Each leg of a multicopter's landing gear consists of two parallel plates, 2 mm thick, with their inner faces 44 mm apart. This piece stands square between them, partway between the leg's bolts, and keeps them parallel when a hard landing puts 726 N into the leg. Each plate offers it two slots, 6.4 mm long and 2.3 mm wide, on 54 mm centres along the leg. It must go in without fasteners of its own as the second plate is laid on. Two of the twelve in every aircraft also carry a 24 g whip antenna at their centre, on a 6.35 mm threaded bush with a nut; all twelve should be the same piece. That makes 600 a year, used outdoors.

One flat piece does the job, held by its own tabs once the plates are bolted together. It is laser-cut from 2 mm 7075-T6, then tumbled and anodised against weather.

The blank is 60 x 48 mm: 44 mm between the plates and a 2 mm tab at each corner, which ends flush with the plate's outer face. The tabs are 6 mm wide, for 0.4 mm of play in the slots. Their corners are chamfered by 0.8 mm, because the second plate must find the tabs of several webs at once when it comes down.

Material stays where it braces the plates. Curved flanks narrow the middle to 15 mm, and two triangular windows leave an X with a 3 mm strip at each end. The middle of the X has a 6.5 mm hole for the antenna's bush, with at least 3.6 mm of metal round it. Every web has the hole, so there is one part to stock.

The model, in build123d:

```python
"""Leg web."""

from build123d import *

PLATE = 2
ARCH_GAP = 44
WEB_L, WEB_TAB, SMA_HOLE = 60, 6, 6.5  # SMA bulkhead


def polygon(points, radius=0):
    """A polygon with rounded corners; a third number on a point is that corner's own radius."""
    with BuildSketch() as shape:
        with BuildLine():
            Polyline([tuple(p)[:2] for p in points], close=True)
        make_face()
        for p in points:
            if r := p[2] if isinstance(p, tuple) and len(p) > 2 else radius:
                fillet(shape.vertices().sort_by_distance(tuple(p)[:2])[0], r)
    face = shape.face()
    return face if face.normal_at().Z > 0 else -face


half, waist = ARCH_GAP / 2, 7.5
with BuildPart() as web:
    with BuildSketch() as outline:
        Rectangle(WEB_L, ARCH_GAP + 2 * PLATE)
        with BuildLine():
            Polyline((WEB_TAB - WEB_L / 2, half), (WEB_TAB - WEB_L / 2, half + PLATE), (WEB_L / 2 - WEB_TAB, half + PLATE), (WEB_L / 2 - WEB_TAB, half))
            Line((WEB_L / 2 - WEB_TAB, half), (WEB_L / 2 - WEB_TAB - 2, half))
            Line((WEB_TAB - WEB_L / 2, half), (WEB_TAB + 2 - WEB_L / 2, half))
            ThreePointArc((WEB_TAB + 2 - WEB_L / 2, half), (0, waist), (WEB_L / 2 - WEB_TAB - 2, half))
        flank = make_face(mode=Mode.SUBTRACT)
        mirror(flank, Plane.XZ, mode=Mode.SUBTRACT)
        chamfer([corner for corner in outline.vertices() if abs(corner.Y) > half + 1], 0.8)  # leads the tabs into their slots
        for way in (1, -1):
            add(polygon([(way * 5, 0, 3), (way * (WEB_L / 2 - 3), -17, 1.5), (way * (WEB_L / 2 - 3), 17, 1.5)]), mode=Mode.SUBTRACT)
        Circle(SMA_HOLE / 2, mode=Mode.SUBTRACT)
    extrude(amount=PLATE / 2, both=True)

result = web.part
```
